The three blades of a reversing pump propeller swing on 4.4 mm trunnions, 120° apart, that lie half sunk in the flat top of a 27 mm hub; this part closes the hub over them. With the trunnions' axes in the joint plane, each blade has a finger at 7 to 9.6 mm from the centre which swings below that plane and must be stopped by it at both ends, with up to about 14 N. The hub has three 5 mm holes, 6 mm deep, at 8.8 mm radius midway between the trunnions, and an M3 screw goes into the motor shaft at the centre. It turns at 2,700 rpm in chlorinated water, the nearest part above is 22 mm over the joint plane, and 10,000 are made a year.

A flat underside does two jobs here: it closes the bearings, and it stops the fingers in both senses, so no separate stops are needed. Three fingers push up with about 42 N together, which one M3 screw through the 3.4 mm centre hole holds easily.

The cap is a disc of 27 mm, flush with the hub, and 4 mm thick. Three half-round seats of 4.7 mm diameter leave the trunnions 0.3 mm of play, enough for fine grit to wash through. Above them 1.65 mm of material remains, which thins to 0.85 mm at the rim, under the bevel.

Three pegs, 4.85 mm thick and 2.5 mm long, enter the hub's holes, so the half seats line up and the screw does not have to turn the cap. They taper by 3° for easy entry and release.

Glass-filled polypropylene takes up hardly any water, so the seats keep their size. Pegs, seats and hole all face down and come from one core. The top edge is bevelled.

The part in build123d (millimetres):

```python
"""Propeller cap."""

import math
from build123d import *

PROP_HUB_R = 13.5
PROP_CAP_H = 4
BLADES = 3
TRUNNION_D = 4.4
FINGER_X = (7, 9.6)
PEG_D = 5
PEG_R = 8.8
ACROSS = Plane.YZ  # lays a shape's z along x, as the first trunnion lies: its x and y become y and z


def tan(angle):
    return math.tan(math.radians(angle))


def polar(r, angle):
    return r * math.cos(math.radians(angle)), r * math.sin(math.radians(angle))


def rod(d, z0, z1, x=0, y=0, draft=0):
    """A boss or a pin, d across at z0, that narrows toward z1."""
    plane, h = Plane((x, y, z0), x_dir=(1, 0, 0), z_dir=(0, 0, z1 - z0)), abs(z1 - z0)
    return Solid.make_cone(d / 2, d / 2 - h * tan(draft), h, plane) if draft else Solid.make_cylinder(d / 2, h, plane)


def trunnion_seats():
    return [Rot(0, 0, 360 * k / BLADES) * (ACROSS * rod(TRUNNION_D + 0.3, FINGER_X[0] - 0.3, PROP_HUB_R + 1)) for k in range(BLADES)]


with BuildPart() as part:
    with BuildSketch(Plane.XZ):
        Polygon((1.7, 0), (PROP_HUB_R, 0), (PROP_HUB_R - 0.1, PROP_CAP_H - 0.8), (PROP_HUB_R - 1, PROP_CAP_H), (1.7, PROP_CAP_H), align=None)
    revolve(axis=Axis.Z)
    add(trunnion_seats(), mode=Mode.SUBTRACT)
    add([rod(PEG_D - 0.15, 0, -2.5, *polar(PEG_R, 60 + 360 * k / BLADES), 3) for k in range(BLADES)])  # pegs clock it on the hub

result = part.part
```
